- A rim under a robot's lifting plate. It carries a loose plastic cover and leads spilt liquid outward.
- Datum: centre of the plate, 324 (x) x 400 (y) mm; this part lies against its underside.
- The cover lies level with that underside, round an opening of 326 x 402 mm. Eight magnets, 10 mm across and 1.5 mm thick, are glued under it at x ±171, y ±62 and ±186. Each must touch a steel disc, 18 mm across, glued beneath this part.
- Liquid must drip outside a kerb whose foot measures 344 x 424 mm.
- Columns 44 mm across at (±125, ±145) and posts 16 mm across at (±125, ±85) pass up to the plate.
- M4 screws from below at (±90, ±184), (±144, ±18) and (±144, ±100). They also clamp a sheet guard's flanges, 2 mm thick, under this part. These bear on it out to x ±152 along the sides (as far as y ±115) and out to y ±192 at the ends (as far as x ±148).
- A hand that leans on the cover's overhang, together with the magnets' pull, presses on this part's outer edge with up to 170 N.
- 300 a year.

A flat ring answers all of this, so it is laser-cut from aluminium sheet with no bends. It measures 360 x 440 mm, which puts its edge 8 mm outside the kerb's foot on every side and leaves the cover a 17 mm wide seat along the sides.

The sheet is 1.5 mm thick, the same as the magnets. Each magnet drops through a 13 mm hole and meets its steel disc while the cover lies flat.

The ring is 45 mm wide. At the four corners its inner edge steps outward to x 149, so that it clears the columns by 2 mm; along the sides it clears the posts by the same.

The plate lies above the ring and can't prop it, so a load on the outer edge bends it down over the guard's flange, 28 mm further in. There 170 N spread over 100 mm of edge gives 4,760 / (100 × 1.5² / 6) = 127 MPa, which the sheet bears: it is 5052-H32, which yields at about 190 MPa. Twelve 4.5 mm holes take the screws.

The model, in CadQuery:

```python
"""Cover ledge."""

import cadquery as cq

SIDES = (-1, 1)
CLEAR = {3: 3.4, 4: 4.5, 5: 5.5, 6: 6.6, 8: 9}  # clearance holes, by thread


def corners(x, y):
    return [(a * x, b * y) for a in SIDES for b in SIDES]


SCREW_X = 125
SCREW_Y = 145
COLUMN_D = 44
GUARD_W = 312
GUARD_L = 392
GUARD_SCREWS = corners(90, GUARD_L / 2 - 12) + corners(GUARD_W / 2 - 12, 18) + corners(GUARD_W / 2 - 12, 100)
LEDGE, LEDGE_W, LEDGE_T = (360, 440, 20), 45, 1.5
MAGNET_WAY = 13
MAGNET_STRIKE = (18, 1)
MAGNET_X, MAGNET_PITCH = (LEDGE[0] - MAGNET_STRIKE[0]) / 2, 124
COVER_MAGNETS = [(s * MAGNET_X, (k - 1.5) * MAGNET_PITCH) for s in SIDES for k in range(4)]

x, y, room = LEDGE[0] / 2 - LEDGE_W, LEDGE[1] / 2 - LEDGE_W, COLUMN_D / 2 + 2
quarter = [(x, SCREW_Y - room), (SCREW_X + room, SCREW_Y - room), (SCREW_X + room, y)]
half = [(u, -v) for u, v in quarter[::-1]] + quarter
opening = (
    cq.Workplane("XY")
    .polyline(half + [(-u, -v) for u, v in half])
    .close()
    .extrude(LEDGE_T)
    .edges("|Z")
    .fillet(6)
)

# carries the loose cover, and sheds what runs in beside the plate outside the kerb
ledge = (
    cq.Workplane("XY")
    .rect(LEDGE[0], LEDGE[1])
    .extrude(LEDGE_T)
    .edges("|Z")
    .fillet(LEDGE[2])
    .cut(opening)
    .faces(">Z")
    .workplane(origin=(0, 0, 0))
    .pushPoints(GUARD_SCREWS)
    .hole(CLEAR[4])
    .faces(">Z")
    .workplane(origin=(0, 0, 0))
    .pushPoints(COVER_MAGNETS)
    .hole(MAGNET_WAY)
)

result = ledge
```
